Something must keep weight plates from wandering off a horn during a set. The horn is a chromed tube, 50 mm outside, which stays level while the lever swings, so the plates push along it only lightly. Plate bores run up to 51.5 mm. The device has to go on and off in seconds, by hand, with no tool, and stay where it is put. The horn has 245 mm of bare length, and whatever this takes is lost to plates. It will be dropped on concrete now and then. Two per machine, 3,000 a year.

A plain ring with a hand screw is enough for so light a push. The bore is 50.5 mm, half a millimetre over the horn, so it slides freely. The outside is 63 mm, which overlaps the widest plate bore by more than 5 mm all round.

That leaves a wall of 6.25 mm, just over one diameter of thread for the M6 wing screw that bears on the horn. The length of 40 mm limits the tilt on the horn to under a degree. It costs plate room, leaving 205 mm.

It is turned from mild steel, which dents but does not crack when dropped, and chromed because it rubs on a chromed horn. The edges at both ends are chamfered by 0.5 mm for the hands and for easy starting on the horn.

The model, in OpenSCAD:

```openscad
// Collar.

$fn = 96;

CHAMFER = 0.5;
COLLAR_D = 63;
COLLAR_BORE = 50.5;
COLLAR_L = 40;

module collar() {
    r_out = COLLAR_D / 2;
    r_in = COLLAR_BORE / 2;
    h = COLLAR_L / 2;

    difference() {
        rotate_extrude($fn = 192)
            polygon([
                [r_in + CHAMFER, -h],
                [r_out - CHAMFER, -h],
                [r_out, -h + CHAMFER],
                [r_out, h - CHAMFER],
                [r_out - CHAMFER, h],
                [r_in + CHAMFER, h],
                [r_in, h - CHAMFER],
                [r_in, -h + CHAMFER]
            ]);
        rotate([0, 90, 0])
            cylinder(d = 6, h = COLLAR_D); // M6
    }
}

collar();
```
